One flat carrier holds the electronics in the tail of a survey UAV, about 0.1 kg that presses with some 10 N in a hard landing, and it is loaded on the bench and slid in through an opening 92 mm wide. From the nose tip (x sideways, y aft) it rests on four posts with 2.9 mm tapping screws at x ±28, y 386 and x ±12, y 470; it carries a power board on M3 standoffs at x −40 and 0, y 396.5 and 460.5, a flight controller on M3 screws at x 9.75 and 40.25, y 398.75 and 429.25, and a taped speed controller from x −33 to 17, y 476.5 to 501.5. The body tapers behind y 470, and 120 carriers are needed a year.

A flat plate with many holes is cheapest cut from sheet. I choose 3 mm plywood, cut by laser: light and stiff, it doesn't conduct under the boards, and a new hole pattern for other electronics needs no tool.

The plate is 88 mm wide, which leaves 2 mm on each side in the opening. The controller's outer holes fix that width: at x 40.25 a 3.2 mm hole still has 2.1 mm of wood beside it. Behind y 468 the sides taper to 68 mm at y 503, with the body. That end just holds the speed controller.

Post holes are 3.6 mm for the tapping screws, the M3 holes 3.2 mm. A window of 32 × 52 mm under the power board and two 24 mm holes on the other side take out weight where nothing is fixed. All outer corners are rounded 6 mm, so the plate doesn't catch on its way in.

CAD program (build123d, mm):

```python
"""Avionics plate."""

from build123d import *

PLY = 3
REAR_SPAR = (470, -1, 6, 4, 600, 46)
TRAY_HOLE = 3.6
PLATE_SIDE, PLATE_SCREWS = ((44, 381), (44, 468), (34, 503)), ((28, 386), (12, REAR_SPAR[0]))
BOARD_AT = (-20, 428.5)
BOARD_HOLES = (40, 64)
CONTROLLER_AT = (25, 414)
CONTROLLER_HOLES = 30.5


def pairs(points):
    return [(side * x, *rest) for side in (1, -1) for x, *rest in points]


def corners(width, length, y=0):
    return pairs([(width / 2, y - length / 2), (width / 2, y + length / 2)])


BOARD_POSTS = [(BOARD_AT[0] + x, y) for x, y in corners(*BOARD_HOLES, BOARD_AT[1])]
CONTROLLER_POSTS = [(CONTROLLER_AT[0] + x, y) for x, y in corners(CONTROLLER_HOLES, CONTROLLER_HOLES, CONTROLLER_AT[1])]

with BuildPart() as part:
    with BuildSketch() as plan:
        Polygon(*PLATE_SIDE, *pairs(PLATE_SIDE)[:2:-1], align=None)
        fillet(plan.vertices(), 6)
        with Locations(pairs(PLATE_SCREWS)):
            Circle(TRAY_HOLE / 2, mode=Mode.SUBTRACT)
        with Locations(BOARD_POSTS + CONTROLLER_POSTS):  # flight controller: four M3 on 30.5 square
            Circle(1.6, mode=Mode.SUBTRACT)
        with Locations(BOARD_AT):
            RectangleRounded(32, 52, 6, mode=Mode.SUBTRACT)
        with Locations(CONTROLLER_AT, (CONTROLLER_AT[0], 450)):
            Circle(12, mode=Mode.SUBTRACT)
    extrude(amount=PLY)

result = part.part
```
